- Holds the outer ring of a crossed roller bearing in the front of a robot joint's housing.
- Datum: the housing's front face, forwards positive.
- Bearing: outside 126, its front face at +1. Only the outer ring, beyond 121 across, may be touched.
- Housing: 12 M4 threads, 6 deep, on a 134 circle.
- Robot frame: its 144 pilot bore (shaft size 0/-0.04) slides over this part as well as over the housing behind it.
- A turning output flange of 114.98 passes through the middle and ends at +7, where a wider link is bolted on, its 115 pilot bore reaching back over the flange. Stay below +6.
- Load: 5.4 kN pulling the bearing forwards.
- Dry indoor use; 400 needed a year.

The ring has to squeeze the bearing before it meets the housing. I recess its back to 126.04 across and 0.85 deep, so with the bearing 1 proud a gap of 0.15 is left when the clamp first touches it. The screws pull 4.3 outside the bearing's edge, and about 110 N in each tips the clamp's rim on to the housing. From then on about half their force goes into the bearing and the rest into the rim. The same recess centres the clamp to 0.02. Tipping by 0.15 over 8.9 swells the outside's front edge by about 0.02 a side. At the 143.98 of the housing's pilot the frame's bore would leave only 0.01, and the frame could jam on the clamp. So the outside is 143.8: of its 0.1 a side, swelling and centring take 0.04, and 0.06 stays free. The housing's pilot centres the frame alone. Inside 121 the back is relieved by 0.5, clear of the moving ring.

It is turned from 6061-T6 tube and parted off, 3.85 thick, with the front face at +4. That leaves 3 of the flange free for the link's pilot rim, which must be shorter than that. The outside has a lead-in of 0.5 for the frame; the countersinks nick its front edge by 0.05, which does no harm. The housing's pilot stands 0.09 a side further out, and its own 0.3 chamfer leads the frame on to it. The bore of 116 clears the output flange by 0.5 all round.

Twelve countersunk M4 share the pull, 450 N to each. Levered over the rim, 8.9 to 4.6, that makes 870 N in a screw, against the 3.9 kN that an A2-70 M4 bears before it yields. Their heads lie 0.5 below the face, so nothing stands toward the link. The ring is anodised black.

The model, in build123d:

```python
"""Bearing clamp.

Every _Z counts rearwards from the output flange's end, so the housing's front face, the brief's datum, is at 7.
The finished solid has its own front face at Z = 0 and its back upwards.
"""

import math
from build123d import *

SLIP = 0.04  # a pilot's or a bonded seat's play
NIP = 0.15  # gap under a bearing's clamp, so that its screws squeeze the ring
EDGE = 0.3
LEAD = 0.5  # lead-in of seats and spigots
CLEAR = {2: 2.2, 2.5: 2.7, 3: 3.4, 4: 4.5, 5: 5.3}
SUNK_HEAD = {2.5: 5, 3: 6, 4: 8}  # DIN 7991
CLAMP_D = 144 - 0.2  # clears the frame's 144 bore, even when the screws tip the ring and swell its front edge
CLAMP_Z = 3
NOSE_Z = 7


def around(diameter, angles):
    """Points on a circle about the axis."""
    return [(diameter / 2 * math.cos(math.radians(a)), diameter / 2 * math.sin(math.radians(a))) for a in angles]


def spaced(count, first=0):
    return [first + 360 / count * k for k in range(count)]


CLAMP_SCREWS = around(134, spaced(12))
ROLLER = (110, 126, 8)
ROLLER_Z = 6
ROLLER_ABUTMENT_D = 121  # touches the outer ring only
CLAMP_BORE, CLAMP_TOP = 116, NOSE_Z - NIP
CLAMP_SINK = 0.5  # screw heads below the face
CLAMP = [
    (CLAMP_BORE, CLAMP_Z, EDGE), (CLAMP_D, CLAMP_Z, LEAD), (CLAMP_D, CLAMP_TOP, EDGE), (ROLLER[1] + SLIP, CLAMP_TOP, 0.1),
    (ROLLER[1] + SLIP, ROLLER_Z), (ROLLER_ABUTMENT_D, ROLLER_Z), (ROLLER_ABUTMENT_D, ROLLER_Z - 0.5), (CLAMP_BORE, ROLLER_Z - 0.5)]


def corners(profile):
    """A profile's corners as (radius, height), with its chamfers cut."""
    points, out = [Vector(p[0] / 2, p[1]) for p in profile], []
    for k, corner in enumerate(profile):
        here, beside = points[k], (points[k - 1], points[(k + 1) % len(points)])
        out += [here + (p - here).normalized() * corner[2] for p in beside] if len(corner) > 2 else [here]
    return [(p.X, p.Y) for p in out]


def foot(profile):
    return min(p[1] for p in profile)


def half_section(profile):
    with BuildSketch(Plane.XZ) as section:
        Polygon(*[(r, z - foot(profile)) for r, z in corners(profile)], align=None)
    return section.sketch


def on_face(points, z, profile, front=False):
    """Places for holes that enter at height z from the rear, or from the front."""
    return Locations(*[Location((x, y, z - foot(profile)), (180 * front, 0, 0)) for x, y in points])


def sunk_hole(size, depth, sink=0):
    CounterSinkHole(CLEAR[size] / 2, SUNK_HEAD[size] / 2 + sink, depth, counter_sink_angle=90)


with BuildPart() as clamp:
    revolve(half_section(CLAMP), Axis.Z)
    with on_face(CLAMP_SCREWS, CLAMP_Z, CLAMP, front=True):
        sunk_hole(4, NOSE_Z, CLAMP_SINK)

result = clamp.part
```
